- Turns the pull of a draw tube into the sideways drive of three wedge bars in a power chuck.
- Pull: 63 kN. Stroke: 32 mm. It must not rotate.
- Datum: the piston's own front end and axis.
- Inside runs a fixed sleeve of 74.96 mm, sealed with a 75 x 1.5 O-ring.
- Outside is a 100 mm bore with three slots, 44 mm wide. In front, a fixed hoop of 82 mm bore ends 8 mm behind the datum when the piston is forward.
- Each bar's inner side is at 58 mm radius. Its groove is 18 wide, 12 deep and sloped 31.5 degrees to the axis, with 1.5 mm chamfered edges.
- Rails behind the bars come within 33 mm of the datum at full stroke.
- The draw tube's ring has a 90 x 5 mm collar and an 84 mm barrel. An M92 x 1.5 stop ring holds it from behind.
- A sprung 3.8 mm pin at 42 mm radius locks that ring.
- Three M4 x 4 set screws lock the stop ring, on a plain 90 mm neck that lies in the piston's last 6 mm.

Each third of the pull is 21 kN. On a 31.5 degree slope that makes 21 / sin 31.5 = 40 kN across each rib, before friction. The ribs are therefore solid with the piston: 17.96 mm wide, 12 mm high, with R2 roots that the groove's chamfers clear. They end 32 mm from the front, 1 mm short of the rails at full stroke.

The ribs stand on lugs 43.96 mm wide, which run in the body's slots and take the turning moment.

In front, an 81 mm snout, 8 mm long, enters the hoop and holds the O-ring. Its groove is 77.4 mm across, which squeezes the 1.5 mm cord by about 0.28 mm.

The rear skirt is thinnest at the thread relief, between 99.96 and 92.4 mm. There it bears 63,000 / 1,142 = 55 MPa, and an R2 fillet eases its root.

I turn it from 16MnCr5, mill lugs and ribs, case-harden and grind. Thread and snout stay soft.

The model, in OpenSCAD:

```openscad
// Piston.

$fn = 180;

PLAY = 0.04;
THIRDS = [0, 120, 240];
WEDGE = 31.5;
BAR_R = 75;
BAR_W = 34;
LUG_W = 44;
LUG_L = 30;
LUG_ROOT = 6.5;
RIB_W = 18;
RIB_H = 12;
RIB_ROOT = 2;
// from the piston's front: the rib crosses the lug's middle, and ends clear of the rail
RIB_AT = 15;
RIB_END = 32;
LUG_R = BAR_R - BAR_W / 2 - 0.5;
PISTON_D = 100;
PISTON_L = 58;
SKIRT_ROOT = 2;
// carries the O-ring, and enters the fixed hoop
SNOUT_D = 81;
SNOUT_L = 8;
LUG_END = SNOUT_L + LUG_L;
SLEEVE_D = 75;
SEAL_AT = 2.5;
SEAL_W = 2;
SEAL_D = 77.4;
STOP_THREAD = 92;
RING_AT = 37;
LIP_H = 5;
STOP_L = PISTON_L - RING_AT - LIP_H;
STOP_NECK = 6;
// sunk set screws on the stop ring's plain neck
SET_D = 4;
SET_L = 4;
SET_AT = PISTON_L - STOP_NECK / 2;
LOCK_R = 42;
LOCK_ANGLE = 45;
LOCK_D = 4;
LOCK_HOLE = 20;
eps = 0.01;

// A place on a cylinder: its z points outward and its x to the chuck's face.
module radial(angle, depth, r) {
    rotate([0, 0, angle])
        translate([r, 0, -depth])
            rotate([180, -90, 0])
                children();
}

module lug_outline(d, width, root) {
    offset(r = -root) offset(delta = root)
        union() {
            circle(d = d);
            for (a = THIRDS)
                rotate(a)
                    translate([0, -width / 2])
                        square([LUG_R + RIB_H, width]);
        }
}

module body() {
    translate([0, 0, -SNOUT_L])
        cylinder(d = SNOUT_D, h = SNOUT_L);
    translate([0, 0, -LUG_END])
        linear_extrude(LUG_L)
            lug_outline(PISTON_D - 0.6, LUG_W - PLAY, LUG_ROOT);
    translate([0, 0, -PISTON_L])
        cylinder(d = PISTON_D - PLAY, h = PISTON_L - LUG_END);
}

// each lug is cut back beside and behind its slanted rib
module rib_cuts() {
    for (a = THIRDS) {
        radial(a, RIB_AT, LUG_R + RIB_H)
            rotate([0, 0, WEDGE])
                rotate([0, 90, 0])
                    linear_extrude(2 * LUG_L, center = true)
                        for (side = [-1, 1])
                            translate([0, side * (RIB_W - PLAY + LUG_L) / 2])
                                offset(r = RIB_ROOT) offset(delta = -RIB_ROOT)
                                    square([2 * RIB_H, LUG_L], center = true);
        radial(a, RIB_END, LUG_R)
            translate([-LUG_L, -LUG_W / 2, 0])
                cube([LUG_L, LUG_W, RIB_H + eps]);
    }
}

module bore() {
    seat_r = (STOP_THREAD + 0.4) / 2;
    rotate_extrude()
        polygon(concat(
            [[0, eps], [SLEEVE_D / 2, eps], [SLEEVE_D / 2, -RING_AT]],
            [for (a = [90 : -5 : 0])
                [seat_r - SKIRT_ROOT + SKIRT_ROOT * cos(a),
                 -RING_AT - SKIRT_ROOT + SKIRT_ROOT * sin(a)]],
            [[seat_r, STOP_L - PISTON_L],
             [STOP_THREAD / 2, STOP_L - PISTON_L],
             [STOP_THREAD / 2, -PISTON_L - eps],
             [0, -PISTON_L - eps]]
        ));
}

difference() {
    body();
    rib_cuts();
    bore();
    translate([0, 0, -SEAL_AT])
        cylinder(d = SEAL_D, h = SEAL_W, center = true);
    rotate([0, 0, LOCK_ANGLE])
        translate([LOCK_R, 0, -RING_AT - eps])
            cylinder(d = LOCK_D, h = LOCK_HOLE + eps);
    for (a = THIRDS)
        radial(a, SET_AT, PISTON_D / 2)
            translate([0, 0, -2 * SET_L])
                cylinder(d = SET_D, h = 2 * SET_L + eps);
}
```
